Sixteen O-rings seal the pistons of a hand-held pipette, and this part keeps them in their pockets in the top face of the pump's block. From the centre of that face, the pockets form a 4 × 4 grid at 3.6 mm pitch, each 2.7 mm wide, opening to 3 mm at the rim, and 1.15 mm deep for a ring of 1 mm cord; a 1 mm piston passes through each, and rising pistons drag the rings upward with about 15 N in all. Two guide rods at 12.5 mm either side, with 2.5 mm studs under 4 mm shoulders, screw into the block through the part, the piston carrier may strike it round the rods with 35 N, and the housing leaves room for 15 × 33 mm with round ends; 3,000 a year are needed, for use at room temperature.

The rings seal on their pockets and pistons; they only need a lid. A flat plate does that, and laser cutting from stainless sheet needs no tool at 3,000 a year.

The outline is 32 × 14.5 mm with round ends. That covers the outer pockets, whose rims reach 6.9 mm from the middle, and leaves 0.25 mm to the housing rib on each side.

Each piston hole is 1.5 mm. The piston clears it by 0.25 mm all round, so the plate never guides or scratches it, yet most of the ring's width stays covered. The two 2.65 mm holes pass the studs, and the rods' shoulders clamp the plate without extra screws.

Between the rods the plate is a 25 mm beam. Taking the whole drag at the middle, and the section through four holes: (15 × 25/4) / (8.5 × 1.5²/6) = 29 MPa, low for this steel at 1.5 mm thickness. The carrier strikes it beside the rods, where the block backs it.

The model, in build123d:

```python
"""Seal plate."""

from build123d import *

LEDGE = 7.5  # from the plate's long centre line to the housing rib on each side
PUMP_LONG = 32
BORE_PITCH = 3.6
BORES = [(BORE_PITCH * i, BORE_PITCH * j) for i in (-1.5, -0.5, 0.5, 1.5) for j in (-1.5, 1.5, -0.5, 0.5)]
RODS = [(-12.5, 0), (12.5, 0)]
ROD_STUD = (2.5, 6)
SEAL_PLATE = 1.5
SEAL_PLATE_WIDE = 2 * LEDGE - 0.5
SEAL_PLATE_HOLES = [*[(x, y, 1.5) for x, y in BORES], *[(x, y, ROD_STUD[0] + 0.15) for x, y in RODS]]
wide = SEAL_PLATE_WIDE
thick = SEAL_PLATE
holes = SEAL_PLATE_HOLES

with BuildPart() as plate:
    with BuildSketch():
        SlotOverall(PUMP_LONG, wide)
        for x, y, d in holes:
            with Locations((x, y)):
                Circle(d / 2, mode=Mode.SUBTRACT)
    extrude(amount=thick)

result = plate.part
```
